- Closes the opening in a drone's bow through which the battery is changed by hand. It also lets air in to the battery.
- Datum: middle plane x = 0, y forward, z = 0 at the shell joint, down negative.
- The bow runs on the middle line through (y, z) = (1391, -26), (1381, -52), (1362, -78) and (1329, -104). Skin 0.9 mm.
- Opening: x = ±54, from the floor's edge at y = 1296 forward and up the bow to z = -33, where it narrows. Floor's inner face at z = -103.
- Latch: quarter-turn, 10 mm barrel, 15 mm head, for a 2.7 mm panel. It stands square to the bow at x = 0, z = -54.
- An M4 screw at (0, 1362), above the door, is turned from straight below with the door shut.
- Air opening seen from the front: at least 2,000 mm².
- The battery has its own strap, so the door bears only wind, about 140 Pa, and handling.
- Showers and sunlight; 50 needed a year.

One latch has to hold the whole door, so the lower edge must hook in. A 72 mm wide, 2 mm thick tongue reaches 6 mm over the floor behind its edge. A shoulder stops against that edge with 0.3 mm of play. The door slides aft into place and the latch closes it.

Double-curved skin, tongue and latch boss in one piece suit powder-printed PA12, which needs no tool. Paint protects it outdoors.

The skin is 1.5 mm thick and lies 0.2 mm outside the bow. It laps the opening by 6 mm at the sides and under the floor. A 17 mm boss thickens it to the latch's 2.7 mm panel, with a 10.3 mm hole.

Eight upright slots of 7 x 48 mm give 8 x 325 = 2,600 mm² of air opening. An 8 mm hole on the middle line lets the screw's key through.

The part in CadQuery (millimetres):

```python
"""Battery door. Louvred; it slides aft onto the bow, its tongue over the floor"""

import math
import cadquery as cq

SIDES = (-1, 1)  # left (port), right
BOND = 0.2
DRIVER_HOLE = 8
HULL_SINK = 30  # the sections' centres lie under the seam, which gives its crease and the draft
HULL_ROWS = ((3, 14, 10), (31, 58, 40), (89, 102, 73), (175, 138, 108), (284, 163, 143), (412, 176, 178), (553, 181, 212), (700, 181, 244),
             (847, 178, 268), (988, 171, 280), (1116, 160, 275), (1225, 140, 247), (1311, 110, 195), (1369, 69, 123), (1399, 12, 22))  # y, half width, height
BELLY_WALL = 0.9
FLOOR = -103  # inner face of the belly's flat floor
FLOOR_OUT = FLOOR - BELLY_WALL
BELLY_INSET = (30, 146, 68)  # floor inside the seam: sides, tail, nose
FOOT_END_Y = (54, 1362)
RIM_WALL = 1
SEAL_GAP = 1
TONGUE_HALF, TONGUE_T, TONGUE_REACH, HATCH_PLAY = 36, 2, 6, 0.3
LATCH_BARREL = 10
LATCH_PANEL = 2.7
DOORWAY_PLAN = ((54, 1296, 6), (54, 1370, 6), (27, 1389, 75))  # the battery's way out through the bow
DOOR_T, DOOR_LAP, DOOR_TOP, DOOR_LATCH_Z, LOUVRE, LOUVRE_X, LOUVRE_Z = 1.5, 6, -20, -54, (7, 48), (16, 26, 36, 46), -70


def rod(plane, d, start, end):
    """A cylinder along the z axis of the plane."""
    return cq.Workplane(plane).workplane(offset=start).circle(d / 2).extrude(end - start)


def block(xs, ys, zs):
    return (
        cq.Workplane("XY", origin=(xs[0], ys[0], zs[0]))
        .box(xs[1] - xs[0], ys[1] - ys[0], zs[1] - zs[0], centered=False)
    )


def about(size, centre=0):
    return centre - size / 2, centre + size / 2


def arched(rows, sink=0):
    """Half ellipses lofted along y through rows (y, half width, height)."""
    sections = []
    for y, a, h in rows:
        spots = [cq.Vector(a * math.cos(i * math.pi / 8), y, h * math.sin(i * math.pi / 8) - sink) for i in range(9)]
        arch = cq.Edge.makeSpline(spots, tangents=[cq.Vector(0, 0, s * h * math.pi / 8) for s in (1, -1)],
                                  parameters=list(range(9)), scale=False)
        sections.append(cq.Wire.assembleEdges([arch, cq.Edge.makeLine(spots[-1], spots[0])]))
    return cq.Solid.makeLoft(sections)


def seam_points():
    """The seam from the tail round by the right side."""
    right = cq.Face.makePlane(1600, 1600, (800, 700, 0), (0, 0, 1))
    seam = right.intersect(arched(HULL_ROWS, HULL_SINK))
    side = cq.Wire.assembleEdges([e for e in seam.Edges() if e.geomType() != "LINE"])
    half = sorted((side.positionAt(k / 32 - math.sin(k * math.pi / 16) / 10) for k in range(33)), key=lambda p: p.y)
    return [(p.x, p.y) for p in half] + [(-p.x, p.y) for p in half[-2:0:-1]]


SEAM = seam_points()


def waterline(z, sides=0, tail=0, nose=0):
    """The seam's outline at height z, drawn in by so much."""
    wide, y0, y1 = max(x for x, _ in SEAM), SEAM[0][1], max(y for _, y in SEAM)
    spots = [cq.Vector(x * (1 - sides / wide), y + tail - (tail + nose) * (y - y0) / (y1 - y0), z) for x, y in SEAM]
    return cq.Wire.assembleEdges([cq.Edge.makeSpline(spots, periodic=True, parameters=list(range(len(spots) + 1)))])


def tub(wall=0.0):
    """The belly's body, from a little over the seam down to its floor; with a wall, the room inside."""
    lines, top = [], 6 + wall
    for k in range(6):
        z = top + (FLOOR_OUT + wall - top) * k / 5
        u = z / FLOOR_OUT
        lines.append(waterline(z, *(v * (0.3 * u + 0.7 * u ** 3) + wall * math.hypot(1, v * (0.3 + 2.1 * u * u) / FLOOR_OUT) for v in BELLY_INSET)))
    return cq.Solid.makeLoft(lines)


def on_bow(z):
    """A place on the belly's stem, z square to the skin and y up along it."""
    belly = tub()
    ray = cq.Edge.makeLine(cq.Vector(0, DOORWAY_PLAN[0][1], z), cq.Vector(0, 1500, z))
    spot = max((v.Center() for v in ray.intersect(belly).Vertices()), key=lambda p: p.y)
    normal = cq.Workplane(obj=belly).faces("not %PLANE").val().normalAt(spot)
    return cq.Plane(origin=(0, spot.y, z), xDir=(-1, 0, 0), normal=(0, normal.y, normal.z))


LATCH_SEAT = SEAL_GAP + RIM_WALL + 0.2

half, sill = DOORWAY_PLAN[0][:2]
latch = on_bow(DOOR_LATCH_Z)

louvres = (
    cq.Workplane("XZ", origin=(0, sill - DOOR_LAP, 0))
    .pushPoints([(s * x, LOUVRE_Z) for s in SIDES for x in LOUVRE_X])
    .slot2D(LOUVRE[1], LOUVRE[0], 90)
    .extrude(-120)
)
door = (
    block(about(2 * (half + DOOR_LAP)), (sill - DOOR_LAP, sill - DOOR_LAP + 120), (FLOOR - 10, DOOR_TOP))
    .edges("|Y and >Z")
    .fillet(8)
    .cut(louvres)
    .intersect(tub(-BOND - DOOR_T))
    .cut(tub(-BOND))
    .union(block(about(2 * TONGUE_HALF), (sill + HATCH_PLAY, sill + 5), (FLOOR_OUT - 1, FLOOR + BOND + TONGUE_T)))
    .union(block(about(2 * TONGUE_HALF), (sill - TONGUE_REACH, sill + 5), (FLOOR + BOND, FLOOR + BOND + TONGUE_T)))
    .union(rod(latch, 17, LATCH_SEAT - LATCH_PANEL, LATCH_SEAT))
    .cut(rod(latch, LATCH_BARREL + 0.3, -5, 5))
    .cut(rod(cq.Plane(origin=(0, FOOT_END_Y[-1], 0)), DRIVER_HOLE, FLOOR, 0))
)

result = door
```
